Last gear and output shaft of a model-car servo, in one piece. z = 0 is the lower bearing's underside; mm.

- Lower bearing: its Ø10 outer ring turns with the gear, z 0–2.5.
- Upper bearing: bore 6, z 9.0–11.5; an O-ring runs on the shaft above it, to z 12.5.
- Driving pinion: 15 teeth, module 0.4, shift +0.3, 11 away, z 1.8–6.1; reduction 2.67:1.
- Pinion's own wheel: Ø15.1, z 6.1–8.5.
- Horn: standard 25-tooth spline Ø5.9, z 13.5–17.9, M3 screw 5 deep.
- Sensor shaft from below: Ø3, sprung blade 1.58 thick, z 2.5–4.7.
- End stops: fixed lugs at z 6.2–9.0, radius 5.1 and beyond, met by a bought Ø2 × 5 pin 90° each side of mid-travel. The sensor's blade points along the line from axis to pin.
- Housing: radius 8.5.
- Loads: 1.2 N m, and 55 N sideways at z 15.9. Splashes.
- 3,000 a year.

Tooth load is 1.2 / 0.008 = 150 N and the shaft end meets water, so the piece is 420 stainless: turned, hobbed, serrated and hardened to 50 HRC. The 5.995 mm journal and the 9.99 mm bearing seat are ground afterwards.

Forty teeth give the ratio at 11 mm centres. The wheel is 4 mm thick and 16.56 mm across. A 12 mm hub below it holds the bearing, and a 0.2 mm relief frees the inner ring.

Above the wheel a 6.6 mm collar takes thrust with 0.1 mm of float. It clears the pinion's wheel by 0.17 mm, and a 0.5 mm fillet eases its foot.

The serrating tool runs out in a 5.1 mm neck. Round the M3 thread, 1.2 N m makes 52 MPa of shear there.

The 1.5 mm sensor slot squeezes the blade, so no play remains. The stop pin's hole, at radius 5.6, leaves 2.5 mm of pin standing.

The model, in build123d:

```python
"""Output gear. Its underside is z = 0; RINGS, CEILING, SPLINE_TOP and the names in _Z are heights above the case's base, which lies OUTPUT_Z lower."""

import math
from build123d import *

LEAD_IN = 0.3
EDGE_BREAK = 0.15
RINGS = [(13.2, 38.4), (10.6, 38.9)]  # stepped rings on the housing's cover, round the shaft: diameter, top
CEILING = 34.4
PRESSURE_ANGLE = 20
OUTPUT_WHEEL = (0.4, 40, -0.3, 0.01)
PIN_D = 2.0
FLOAT = 0.1
TOOTH_CHAMFER = 0.15
OUTPUT_WHEEL_T = 4.0
SPLINE_D, SPLINE_ROOT_D, SPLINE_TEETH, SPLINE_LAND = 5.9, 5.3, 25, 0.07  # standard 25T servo spline: vee grooves of 90 degrees
SPLINE_Z, SPLINE_TOP, SPLINE_CHAMFER = RINGS[-1][1], 43.3, 0.5
HORN_THREAD_D, HORN_THREAD_PITCH, HORN_THREAD_L, HORN_DRILL_L = 3.0, 0.5, 5.0, 6.5  # M3 horn screw
BEARING_BORE, BEARING_D, BEARING_W = 6, 10, 2.5  # MR106
OUTPUT_Z, UPPER_BEARING_Z, RING_RELIEF = 25.4, CEILING, 0.2
HUB_D, HUB_H = 12.0, 1.7  # under the wheel, round the lower bearing
BEARING_SEAT_D = BEARING_D - 0.01  # the outer rings are pressed into gear and cover
JOURNAL_D = BEARING_BORE - 0.005
COLLAR_D, COLLAR_FILLET, RELIEF_D = 6.6, 0.5, 8.4
NECK_D, NECK_L = 5.1, 0.6  # the serration tool runs out here, inside the cover
NECK_Z = SPLINE_Z - NECK_L
STOP_R = 5.6
STOP_PIN_L = 5
STOP_PIN_Z = 28.6
KEY_W, KEY_L, KEY_DEPTH, KEY_R = 1.5, 4.0, 2.2, 0.5  # slot for the sensor's blade
UP = (Align.CENTER, Align.CENTER, Align.MIN)


def level(z):
    return Plane.XY.offset(z)


def polar(radius, angle):
    return radius * math.cos(angle), radius * math.sin(angle)


def half_section(*points):
    """The (radius, z) outline of a round piece, ready to revolve."""
    with BuildSketch(Plane.XZ) as sketch:
        Polygon(*points, align=None)
    return sketch.sketch


def tip_d(gear):
    module, teeth, shift, _ = gear
    return module * (teeth + 2 + 2 * shift)


def root_d(gear):
    module, teeth, shift, _ = gear
    return module * (teeth - 2.5 + 2 * shift)


def flank(gear, outside_d):
    """Three points up an involute flank, as (radius, angle from the tooth's middle)."""
    module, teeth, shift, thinning = gear
    alpha = math.radians(PRESSURE_ANGLE)
    base = module * teeth / 2 * math.cos(alpha)
    at_base = (math.pi / 2 + 2 * shift * math.tan(alpha) - thinning / module) / teeth + math.tan(alpha) - alpha
    low, high = max(base, root_d(gear) / 2), outside_d / 2
    rolls = [(r, math.acos(base / r)) for r in (low, (low + high) / 2, high)]
    return [(r, at_base - math.tan(roll) + roll) for r, roll in rolls]


def tooth_gaps(gear):
    """All gaps of a gear whose first tooth lies on +x."""
    teeth, root = gear[1], root_d(gear) / 2
    side = [(r, math.pi / teeth - half) for r, half in flank(gear, tip_d(gear) + 0.02)]
    left, right = [polar(r, a) for r, a in side], [polar(r, -a) for r, a in side]
    with BuildSketch() as gap:
        with BuildLine():
            ThreePointArc(*left)
            Polyline(left[2], (side[2][0] + 0.3, 0), right[2])
            ThreePointArc(*right)
            if side[0][0] > root:
                Polyline(left[0], polar(root, side[0][1] * 0.7), polar(root, -side[0][1] * 0.7), right[0])
            else:
                Line(left[0], right[0])
        make_face()
    with BuildSketch() as gaps:
        with PolarLocations(0, teeth, start_angle=180 / teeth):
            add(gap.sketch)
    return gaps.sketch


def output_outline():
    """The output gear's turned outside from the spline's tip down, as (radius, z above its underside)."""
    top, neck, collar = SPLINE_TOP - OUTPUT_Z, NECK_Z - OUTPUT_Z, UPPER_BEARING_Z - FLOAT - OUTPUT_Z
    spline, journal, wheel, face = SPLINE_D / 2, JOURNAL_D / 2, tip_d(OUTPUT_WHEEL) / 2, HUB_H + OUTPUT_WHEEL_T
    return [(spline - SPLINE_CHAMFER, top), (spline, top - SPLINE_CHAMFER), (spline, neck + NECK_L), (NECK_D / 2, neck + NECK_L), (NECK_D / 2, neck),
            (journal - EDGE_BREAK, neck), (journal, neck - LEAD_IN), (journal, collar), (COLLAR_D / 2, collar), (COLLAR_D / 2, face),
            (wheel - TOOTH_CHAMFER, face), (wheel, face - TOOTH_CHAMFER), (wheel, HUB_H + TOOTH_CHAMFER), (wheel - TOOTH_CHAMFER, HUB_H),
            (HUB_D / 2, HUB_H), (HUB_D / 2, EDGE_BREAK), (HUB_D / 2 - EDGE_BREAK, 0)]


def spline_groove():
    """One vee groove about +x, as (radius, angle): straight flanks between narrow lands at root and tip."""
    mouth, root = math.pi / SPLINE_TEETH - SPLINE_LAND / SPLINE_D, SPLINE_LAND / SPLINE_ROOT_D
    side = [(SPLINE_ROOT_D / 2, root), (SPLINE_D / 2, mouth), (SPLINE_D / 2 + LEAD_IN, mouth)]
    return [(r, -a) for r, a in side[::-1]] + side


top, face = SPLINE_TOP - OUTPUT_Z, HUB_H + OUTPUT_WHEEL_T
seat_r, seat_h, relief_h = BEARING_SEAT_D / 2, BEARING_W, BEARING_W + RING_RELIEF
with BuildPart() as gear:
    revolve(half_section((0, 0), (0, top), *output_outline()))
    fillet(gear.edges().filter_by_position(Axis.Z, face, face).sort_by(SortBy.LENGTH)[0], COLLAR_FILLET)
    extrude(level(HUB_H) * tooth_gaps(OUTPUT_WHEEL), amount=OUTPUT_WHEEL_T, mode=Mode.SUBTRACT)
    with BuildSketch(level(top)), PolarLocations(0, SPLINE_TEETH):
        Polygon(*(polar(r, a) for r, a in spline_groove()[::-1]), align=None)
    extrude(amount=SPLINE_Z - SPLINE_TOP, mode=Mode.SUBTRACT)
    # Thread for the horn screw
    with Locations((0, 0, top)):
        CounterSinkHole(HORN_THREAD_D / 2, HORN_THREAD_D / 2 + 0.2, HORN_THREAD_L, 90)
        Hole((HORN_THREAD_D - HORN_THREAD_PITCH) / 2, HORN_DRILL_L)
    # Seat of the lower bearing, slot for the sensor's blade with its lead-in, and hole for the stop pin
    revolve(half_section((0, 0), (seat_r + LEAD_IN, 0), (seat_r, LEAD_IN), (seat_r, seat_h), (RELIEF_D / 2, seat_h), (RELIEF_D / 2, relief_h), (0, relief_h)), mode=Mode.SUBTRACT)
    with BuildSketch(level(relief_h)):
        RectangleRounded(KEY_L, KEY_W, KEY_R)
    extrude(amount=KEY_DEPTH, mode=Mode.SUBTRACT)
    chamfer(gear.faces().filter_by(Plane.XY).filter_by_position(Axis.Z, relief_h, relief_h)[0].inner_wires()[0].edges(), LEAD_IN)
    with Locations((STOP_R, 0, STOP_PIN_Z - OUTPUT_Z)):
        Cylinder(PIN_D / 2, STOP_PIN_L, align=UP, mode=Mode.SUBTRACT)

result = gear.part
```
